Design the part that grips a shielded cable's braid and jacket and passes the pull to a plug's housing. Distances in mm, from this part's front end toward the cable.
- Cable: round jacket, 6.5 across. The part is threaded on from the cable's end.
- From 0 to 5, the braid lies over a hard sleeve of 5.9 outside diameter. From 5 to 8 it must hold the jacket.
- Housing seat: a hexagon 7.3 across flats, 8.1 long. Ribs at 0.6 and 2.1 narrow it to 7.02, and must press on the part to earth the braid.
- Rear wall at 8, with a 6.2 hole for the cable, takes the load.
- Pull 89 N, and the cable must not twist in the housing.
- Indoor air to 60 °C. Yearly need: 200,000.

A crimped tube grips all round and needs no fastener. Brass C260 is ductile enough to be closed without cracking and conducts well; tin keeps the contact with braid and housing sound. It is cut from 8.0 x 0.5 stock tube, whose 7.0 bore passes the 6.5 jacket.

The shape here is the crimped one: a hexagon 7.1 across flats outside and 6.1 inside, 8.0 long. The hexagon can't turn in its seat, and the ribs press on it by 0.04 a side. Over the sleeve the flats leave (6.1 − 5.9) / 2 = 0.1 for the braid, so it is pinched metal on metal. Over the last 3 mm they squeeze the jacket by 0.2 a side.

The end face has 11.4 mm² of metal. Even if only half of it bears on the rear wall, 89 N gives 16 MPa. The crimp's own grip has to be proved by a pull test.

The model, in CadQuery:

```python
"""Ferrule. A round tube, as crimped.
It is drawn where it sits in the plug, with y running from the plug's tip toward the cable:
the part's front end, the brief's 0, is at y = 55.8, and the cable's axis is at x = 0, z = 4."""

import math

import cadquery as cq

BODY_END = 65.3
END_WALL = 1.5
ROOM_END = BODY_END - END_WALL
CABLE_Z = 4.0
TUBE_WALL = 0.5
FERRULE_AF = 7.1
FERRULE_L = 8.0
CRIMP_AF = FERRULE_AF - 2 * TUBE_WALL

ferrule = (
    cq.Workplane("XZ", origin=(0, ROOM_END, CABLE_Z))
    .polygon(6, FERRULE_AF / math.cos(math.pi / 6))
    .polygon(6, CRIMP_AF / math.cos(math.pi / 6))
    .extrude(FERRULE_L)
)

result = ferrule
```
